- Core of a small surgical drill chuck: guides three jaws and passes 4 mm pins.
- Lengths in mm, forward from the rear face.
- Spindle: 5/16-24 UNF stud to 9.5, then a 5.98 pilot to 15.1; its 10 collar meets the rear face.
- Jaws: 3.97 rods at 120°, slanted 14°, aimed at the axis at 38.3. Fully open, their tails stop at 8; tips then lie at 30.1.
- Nut: two half rings, 15.2–20.2, bore 12.4, outside 18.56, inserted sideways. It pushes rearward with 1,550 N outside 16.2 diameter.
- Sleeve turning round it: bore 19 from 3.6 to 15.2, bore 15.1 from 20.2 to 23.1.
- Key: pilot 3.19, axis at 26.7, three places midway between jaws.
- Loads: 3 Nm, 150 N thrust; seated on the spindle with 10 Nm.
- Steam at 134 °C.
- 1,000 a year.

Jaws slide here, a nut rubs and a key pivots, all after steam and washing. So the body is 420 stainless steel, hardened to 46 HRC.

The order of work shapes it. The 4 mm jaw bores are drilled at 14° in a solid blank, with the key holes. Only then are the grooves and the central hole turned, so the jaw drills run in solid metal almost to the nose. After hardening it is ground and the jaw bores are honed.

A waist of 10.2 mm, from 8 to 12.5 mm, gives the jaws' tails room, and its rear wall is their stop. Ahead of it, a collar 18.6 mm across and 2.7 mm thick takes the nut's thrust. The nut's groove is 5.12 mm long, for 0.12 mm of play, and 11.8 mm at its floor.

The key holes are 3.25 mm across and blind. Their points stop 1 mm short of the 5 mm passage.

The price of this compactness is a wall of only about 0.6 mm between the end of the tapped hole and the jaw bores.

The part in FreeCAD (millimetres):

```python
"""Chuck body."""

import FreeCAD as App
import Part
from FreeCAD import Vector
from math import radians, tan

EDGE = 0.2  # broken edges
LEAD_IN = 0.5  # the jaw bores start this far behind JAW_SEAT, in the waist
CARBIDE_POINT, STEEL_POINT = 140, 118  # drills
MOUNT_D = 7.94
PILOT_BORE = 6
PILOT_END = 15.1
BODY_L, REAR_FACE_D, NECK_D, NECK_L, FLANGE_D = 30.5, 12.2, 13.6, 1.1, 18.9
NOSE_D, NOSE_FACE_D, NOSE_CHAMFER = 15, 12, 1.6
KEY_HOLE_D, KEY_MOUTH_D, KEY_HOLE_Z, KEY_HOLE_DEPTH = 3.25, 3.6, 26.7, 3  # chuck key K0: pilot 3.19, pinion 11
WAIST_D, WAIST_Z, WAIST_L = 10.2, 8, 4.5  # room for the jaws' tails, which stop on its rear wall
THRUST_D, NUT_GROOVE_D, NUT_Z, NUT_PLAY = 18.6, 11.8, 15.2, 0.12
THROUGH_D, TAP_DRILL_D, TAP_DRILL_L, TAPPED_L, PILOT_DEPTH = 5, 6.9, 13.2, 11.6, PILOT_END + EDGE
JAWS = 3
JAW_ANGLE = 14
JAW_BORE = 4
TIP_OUT = 1.4
TIP_R = 1.6
JAW_H = 21.7
SLOPE = tan(radians(JAW_ANGLE))
TAIL_R, TAIL_Z = TIP_R + JAW_H * SLOPE, BODY_L + TIP_OUT - JAW_H
NUT_L = 5
NOSE_Z = NUT_Z + NUT_L + NUT_PLAY
Z_AXIS = Vector(0, 0, 1)


def half_section(*points):
    """A closed half section from (diameter, z) corners."""
    corners = [Vector(d / 2, 0, z) for d, z in points]
    return Part.Face(Part.makePolygon(corners + corners[:1]))


def point_length(d, angle=CARBIDE_POINT):
    return d / 2 / tan(radians(angle / 2))


JAW_SEAT = App.Placement(Vector(TAIL_R, 0, TAIL_Z), App.Rotation(Vector(0, 1, 0), -JAW_ANGLE))  # a jaw in the body

flange_z = NECK_L + (FLANGE_D - NECK_D) / 2
thrust_z = WAIST_Z + WAIST_L
key_hole = half_section(
    (0, -KEY_HOLE_DEPTH - point_length(KEY_HOLE_D, STEEL_POINT)), (KEY_HOLE_D, -KEY_HOLE_DEPTH),
    (KEY_HOLE_D, (KEY_HOLE_D - KEY_MOUTH_D) / 2), (KEY_MOUTH_D + 2 * EDGE, EDGE), (0, EDGE),
).revolve(Vector(), Z_AXIS, 360)
body = half_section(
    (MOUNT_D + EDGE, 0), (REAR_FACE_D, 0), (NECK_D, NECK_L), (FLANGE_D, flange_z), (FLANGE_D, WAIST_Z),
    (WAIST_D, WAIST_Z), (WAIST_D, thrust_z), (THRUST_D, thrust_z), (THRUST_D, NUT_Z),
    (NUT_GROOVE_D, NUT_Z), (NUT_GROOVE_D, NOSE_Z), (NOSE_D, NOSE_Z), (NOSE_D, BODY_L - NOSE_CHAMFER),
    (NOSE_FACE_D, BODY_L), (THROUGH_D, BODY_L), (THROUGH_D, PILOT_DEPTH), (PILOT_BORE, PILOT_DEPTH),
    (PILOT_BORE, TAP_DRILL_L + point_length(TAP_DRILL_D - PILOT_BORE)), (TAP_DRILL_D, TAP_DRILL_L),
    (TAP_DRILL_D, TAPPED_L), (MOUNT_D, TAPPED_L), (MOUNT_D, EDGE / 2),
).revolve(Vector(), Z_AXIS, 360)

jaw_bore = Part.makeCylinder(JAW_BORE / 2, BODY_L, Vector(0, 0, -LEAD_IN)).transformed(JAW_SEAT.toMatrix())
body = body.cut([jaw_bore.rotated(Vector(), Z_AXIS, i * 360 / JAWS) for i in range(JAWS)])

# z turns to x and x to y, so the seam lies at the side, where the nose leaves nothing of the mouth's cone
key_seat = App.Placement(Vector(NOSE_D / 2, 0, KEY_HOLE_Z), App.Rotation(Vector(1, 1, 1), 120))
key_hole = key_hole.transformed(key_seat.toMatrix())
body = body.cut([key_hole.rotated(Vector(), Z_AXIS, (i + 0.5) * 360 / JAWS) for i in range(JAWS)])

result = body
Part.show(result)
```
